- The pressure tube of a single-acting lift ram in a stacker truck. A sealed piston slides in it.
- The ram must push 29 kN with the relief valve set at 120 bar, and rise at about 75 mm/s on a pump of 13 l/min.
- Datum: the shoulder of the ram's foot, on which the tube stands. The shoulder of the neck above is at 1,106 mm. Both pieces are steel, made to suit the tube, and joined to it for good.
- At rest the piston's underside is 46 above the datum. Trapped air must be let out below it, and the piston's seal never comes lower.
- Room: the lifting carriage passes in front, 45 mm from the tube's axis.
- Indoors, hydraulic oil, some 40,000 lifts a year.
- One per truck, 150 trucks a year.

Force and speed settle the bore. At 120 bar, 29 kN needs 2,417 mm², or at least 55.5 mm. A bore of 60 mm gives 33.9 kN at the relief valve and rises at 77 mm/s, so it meets both.

Honed cylinder tube comes with a bore ready for the seal, so I only saw it to 1,106 mm, without boring or grinding. It is a weldable steel of S355 grade, because foot and neck are welded on.

The outside is 75 mm, which leaves 7.5 mm to the passing carriage. At 120 bar the 7.5 mm wall sees 12 x (37.5² + 30²) / (37.5² - 30²) = 55 MPa at its bore. Even three times that, beside a hole, stays under half of the yield strength.

There is one such hole, tapped for an M8 bleed plug, 36 mm above the lower end. It lies 10 mm below the resting piston, so the seal never runs over its edge.

The model, in OpenSCAD:

```openscad
// Ram tube.

$fn = 96;

RAM_D = 75;
RAM_BORE = 60;
STROKE = 850;
TUBE_LOW = 120;
TUBE_TOP = 1226;
GLAND_LOW = TUBE_TOP;
STOP_TUBE_L = 140;
PISTON_TOP = GLAND_LOW - STOP_TUBE_L - STROKE;
PISTON_H = 70;
BLEED_Z = PISTON_TOP - PISTON_H - 10;  // lets the air out from under the piston; the seal never passes it
BLEED_D = 8;
BLEED_DEPTH = 12;
eps = 0.1;

module tube() {
    difference() {
        linear_extrude(TUBE_TOP - TUBE_LOW)
            difference() {
                circle(d = RAM_D);
                circle(d = RAM_BORE);
            }
        translate([RAM_D / 2 + eps, 0, BLEED_Z - TUBE_LOW])
            rotate([0, -90, 0])
                cylinder(d = BLEED_D, h = BLEED_DEPTH + eps);
    }
}

tube();
```
